The heaviest unit in our cabinet's 19 inch bay is a 68 kg power converter. I need what it stands on.

Measure from the bay's middle, its mouth and the converter's underside. The converter is 440 mm wide and 650 mm deep, and is pushed in from the front until its face meets the mouth, where four screws hold it. The bay's two side walls are 2.5 mm steel sheet, with inner faces 222 mm either side of the middle. They should be kept at that distance here, since the converter has only 2 mm of play a side.

Below sits another unit, whose lid and screw heads come up to 37 mm under the converter. A baffle crosses the bay 651 mm back.

Make it for 500 cabinets a year, which stand outdoors at -20 to +40 °C; the bay itself stays dry.

A full-width sheet carries the converter and also ties the two walls together, which a pair of separate ledges wouldn't do. I fold it from 2.5 mm S235 into a shallow channel, 444 mm wide and 640 mm long, with its flat side up and nothing on it to catch the converter as it slides.

Both edges turn down 25 mm. These flanges lie against the walls and give the welds a long, upright seam. They end 12 mm above the screw heads of the unit below.

If the 670 N spread evenly over the sheet and its edges were free to turn, the load would be 0.0024 MPa and the stress in the middle 0.0024 x 444² / 8 / (2.5² / 6) = 57 MPa. The welded flanges and the converter's stiff case, which bears near the walls, bring it lower.

The shelf starts 10 mm behind the mouth and stops 1 mm before the baffle. It is laser-cut, bent twice and coated with the frame.

The part in build123d (millimetres):

```python
"""Converter shelf. x = 0 is the bay's middle, y = 0 lies 330 mm behind its mouth, and z = 0 is the converter's underside."""

import math
from build123d import *

WALL_T = 2.5
RACK_W = 444
SLIDE_L = 640
SHELF_FLANGE = 25


def span(size, middle=0):
    return middle - size / 2, middle + size / 2


def prism(sketch, axis, ends, mode=Mode.ADD):
    """Extrudes a section along X (drawn in y, z), Y (in x, z) or Z (in x, y)."""
    plane = {"X": Plane.YZ.offset(ends[0]), "Y": Plane.XZ.offset(-ends[1]), "Z": Plane.XY.offset(ends[0])}[axis]
    extrude(plane * sketch, amount=ends[1] - ends[0], dir=plane.z_dir, mode=mode)


def fold(path, t, axis, ends, r=None):
    """Sheet whose middle follows path, bent at the inside radius r, or at one thickness."""
    r = r or t
    points = [Vector(*p) for p in path]
    normals = [Vector(a.Y - b.Y, b.X - a.X).normalized() for a, b in zip(points, points[1:])]
    pairs = list(zip(normals[:1] + normals, normals + normals[-1:]))
    mitres = [(a + b) * (t / 2 / (1 + a.dot(b))) for a, b in pairs]
    with BuildSketch() as section:
        Polygon(*[p - m for p, m in zip(points, mitres)], *[p + m for p, m in zip(points, mitres)][::-1], align=None)
        for p, m, (a, b) in list(zip(points, mitres, pairs))[1:-1]:
            inward = m * math.copysign(1, a.cross(b).Z)
            fillet(section.vertices().sort_by_distance(p + inward)[0], r)
            fillet(section.vertices().sort_by_distance(p - inward)[0], r + t)
    prism(section.sketch, axis, ends)


def both_sides(half):
    return [(-u, v) for u, v in reversed(half)] + half


x = (RACK_W - WALL_T) / 2
with BuildPart() as shelf:
    fold(both_sides([(x, -WALL_T / 2), (x, -SHELF_FLANGE)]), WALL_T, "Y", span(SLIDE_L))

result = shelf.part
```
